A tilting cradle hangs between two stub shafts. This piece holds one shaft to the cradle's plate; the same piece serves both ends, so 800 a year.

From the shaft's axis: the plate's face is 17 below, the plate is 60 wide, and it has clearance holes for M4 at 19 to each side. The shaft is 15 across. Its collar bears on the outer face of your piece, and a flat 8 long and 0.5 deep is centred 7.5 in from the collar, as are the plate's holes. A motor leaves 16 along the shaft.

The drive tilts the cradle with up to 3.2 N m in both directions, and the shaft carries about 80 N across. The shaft must come out again for bearing changes, and must not creep round, or the tilt angle is lost. Coolant and chips reach it.

The shaft must be removable yet never slip, so it is held twice: a slit bore grips it all round, and a set screw bears on its flat. The peak torque is 3.2 / 0.0075 = 427 N at the shaft's surface.

The piece is milled and bored from 6061-T6 bar, 15 thick to fit beside the motor. The body is 22 wide, which leaves 3.5 mm each side of the bore. That is thin enough to close and gives the M4 set screw its thread.

A slit of 1.2 opens the top only. An M4 screw crosses it 13.5 above the axis, with its head sunk in the side. The lower half stays solid, 9.5 mm from bore to plate, so tightening does not move the axis.

The foot is 52 wide and 6 high, with holes 38 apart. Against the peak torque they see 3.2 / 0.038 = 84 N. A 3.2 radius, left by the cutter, joins foot and body.

The part in build123d (millimetres):

```python
"""Shaft clamp. The shaft's axis is z, from one face of the piece; y points up, away from the cradle's plate."""

from functools import cache
from typing import NamedTuple
from build123d import *

UP = (0, 0, 1)
DOWN = (0, 0, -1)
LEFT = (-1, 0, 0)
FRONT = (0, -1, 0)
RISING, HANGING = (Align.CENTER, Align.CENTER, Align.MIN), (Align.CENTER, Align.CENTER, Align.MAX)
SIDES = (-1, 1)
PITCH = {3: 0.5, 4: 0.7, 5: 0.8, 6: 1, 8: 1.25}
CLEAR = {3: 3.4, 4: 4.5, 5: 5.5, 6: 6.6, 8: 9}
HEAD_ROOM = {3: 6.5, 4: 8, 5: 9.5, 6: 11, 8: 14}
LEAD_IN = 0.5  # chamfer on bores and shaft ends
INNER_R = 3.2  # inside corners left by a 6 mm cutter
REAM_STOCK, REAM_SHORT = 0.2, 0.5  # a reamed hole is drilled so much smaller and deeper
B6202 = (15, 35, 11, 0)
CRADLE_DROP = 17
GRIP_T, GRIP_W, GRIP_FOOT_W, GRIP_FOOT_H, GRIP_TOP, GRIP_BOLT, GRIP_PINCH, GRIP_SLIT = 15, 22, 52, 6, 20, 19, 13.5, 1.2


def facing(origin, z_dir, x_dir=None):
    return Location(Plane(origin=origin, x_dir=x_dir, z_dir=z_dir))


class Holes(NamedTuple):
    """Like holes. They start at the points "at" and run along "way"."""
    at: list
    d: float
    depth: float
    way: tuple = DOWN
    tapped: bool = False
    blind: bool = False
    counterbore: tuple = (0, 0)
    countersink: float = 0
    reamed: bool = False

    @property
    def drill_depth(self):
        return self.depth + self.blind * (3 * PITCH[self.d] if self.tapped else REAM_SHORT * self.reamed)

    @property
    def drill_d(self):
        return self.d - (PITCH[self.d] if self.tapped else REAM_STOCK * self.reamed)

    def seats(self, place=Location()):
        """Where the heads of their screws bear."""
        return [place * facing(Vector(p) + Vector(self.way) * self.counterbore[1], -Vector(self.way)) for p in self.at]


def tapped(at, m, depth, way=DOWN, blind=False):
    return Holes(at, m, depth, way, True, blind)


def clear(at, m, depth, way=DOWN):
    return Holes(at, CLEAR[m], depth, way)


def counterbored(at, m, depth, left, way=DOWN):
    return Holes(at, CLEAR[m], depth, way, counterbore=(HEAD_ROOM[m], depth - left))


def drill(*groups):
    """Cuts holes in the part that is being built."""
    for holes in groups:
        with Locations(*[facing(p, -Vector(holes.way)) for p in holes.at]):
            Cylinder(holes.d / 2, holes.depth, align=HANGING, mode=Mode.SUBTRACT)
            if holes.drill_depth > holes.depth:
                Cylinder(holes.drill_d / 2, holes.drill_depth, align=HANGING, mode=Mode.SUBTRACT)
            if holes.counterbore[0]:
                Cylinder(holes.counterbore[0] / 2, holes.counterbore[1], align=HANGING, mode=Mode.SUBTRACT)
            if holes.countersink:
                Cone(0, holes.countersink / 2, holes.countersink / 2, align=HANGING, mode=Mode.SUBTRACT)


def bore(d, low, high):
    """Cuts a bore along z with a lead-in at both mouths."""
    with Locations((0, 0, low)):
        Cylinder(d / 2, high - low, align=RISING, mode=Mode.SUBTRACT)
        Cone(d / 2 + LEAD_IN, d / 2, LEAD_IN, align=RISING, mode=Mode.SUBTRACT)
    with Locations((0, 0, high)):
        Cone(d / 2, d / 2 + LEAD_IN, LEAD_IN, align=HANGING, mode=Mode.SUBTRACT)


def corners(sketch, *points):
    return [sketch.vertices().sort_by_distance((*p, 0))[0] for p in points]


def mirrored(half):
    """A whole outline from its right half."""
    return half + [(-x, y) for x, y in reversed(half)]


GRIP_HOLES = {"foot": clear([(s * GRIP_BOLT, GRIP_FOOT_H - CRADLE_DROP, GRIP_T / 2) for s in SIDES], 4, GRIP_FOOT_H, FRONT),
              "pinch": counterbored([(GRIP_W / 2, GRIP_PINCH, GRIP_T / 2)], 4, GRIP_W / 2, GRIP_W / 2 - 4.2, LEFT),
              "pinch thread": tapped([(-GRIP_SLIT / 2, GRIP_PINCH, GRIP_T / 2)], 4, (GRIP_W - GRIP_SLIT) / 2, LEFT),
              "set screw": tapped([(GRIP_W / 2, 0, GRIP_T / 2)], 4, GRIP_W / 2 - B6202[0] / 2 + 1, LEFT)}


def grip_outline():
    foot = GRIP_FOOT_H - CRADLE_DROP
    with BuildSketch() as outline:
        Polygon(*mirrored([(GRIP_FOOT_W / 2, -CRADLE_DROP), (GRIP_FOOT_W / 2, foot), (GRIP_W / 2, foot), (GRIP_W / 2, GRIP_TOP)]), align=None)
        fillet(corners(outline, *mirrored([(GRIP_W / 2, foot)])), INNER_R)
    return outline.sketch


@cache
def make_shaft_clamp():
    outline = grip_outline()
    with BuildPart() as clamp:
        extrude(outline, amount=GRIP_T, dir=UP)
        bore(B6202[0], 0, GRIP_T)
        drill(*GRIP_HOLES.values())
        Box(GRIP_SLIT, GRIP_TOP, GRIP_T, align=(Align.CENTER, Align.MIN, Align.MIN), mode=Mode.SUBTRACT)
    return clamp.part


result = make_shaft_clamp()
```
